Design the end piece for a joint's pivot shaft in a walking exoskeleton. It keeps the shaft in its frame, and it carries the magnet by which a sensor reads the joint's angle.

1. The shaft is 20 mm across, with an M12 × 1 thread 15.5 mm deep in its end. Its end face, 19 mm across, stands 0.3 mm proud of the frame.
2. The hole in the frame is 23 mm across. The shaft must not pass through it, yet must turn freely.
3. The magnet is 6 mm across and 2.5 mm thick. It sits on the axis, with its face 1 mm below a sensor board that lies 4 mm above the frame.
4. A ring of 33 mm bore surrounds the space.
5. Do not disturb the magnet's field.
6. Should the crank slip on the shaft, hold a side force of 150 N.
7. 400 a year.

The magnet decides the material. Ordinary steel around it would draw off its field, so I turn the piece from 303 stainless, which is barely magnetic and cuts well.

A flange of 26 mm seats on the shaft's end face and overlaps the 23 mm hole by 1.5 mm all round. Because the shaft stands 0.3 mm proud, the flange clears the frame by that much and doesn't rub. It fits inside the 33 mm ring with 3.5 mm to spare.

The flange is 2.7 mm thick, so its top lies 3.0 mm above the frame. A 6.1 mm pocket, 2.5 mm deep, takes the magnet flush with it, which leaves the 1 mm to the board. The pocket is 0.1 mm loose, so the magnet is glued in round its side: if it turned, the sensor would misread the joint.

The M12 × 1 stem has 8 mm of thread, far more than 150 N needs. A 10.4 mm relief under the flange lets it seat squarely. With no room for a hexagon, two 2.6 mm holes 18 mm apart take a pin spanner. Nothing in the piece's shape stops it from unscrewing, and any turn on the shaft would falsify the angle by as much, so its thread goes in with threadlocker. A medium-strength grade holds it, and still lets the pin spanner undo it. Stainless steel cures threadlocker slowly, so activator goes on the thread first.

The part in OpenSCAD (millimetres):

```openscad
// Pivot nut. z = 0 is the shaft's end face, 0.3 mm above the frame; +z points to the sensor board.

$fn = 96;
eps = 0.01;

// Revolves a profile of (diameter, z) about z.
module spin(profile) {
    rotate_extrude()
        polygon([for (p = profile) [p[0] / 2, p[1]]]);
}

// Fitting: activator and medium-strength threadlocker on the M12 x 1 stem; the magnet is glued into its pocket round its side.
PIVOT_NUT = [[0, -10], [10.6, -10], [12, -9.3], [12, -2], [10.4, -2], [10.4, 0], [26, 0], [26, 2.7], [6.1, 2.7], [6.1, 0.2], [0, 0.2]];

difference() {
    spin(PIVOT_NUT);
    for (x = [9, -9])
        translate([x, 0, -eps])
            cylinder(d = 2.6, h = 2.7 + 2 * eps);
}
```
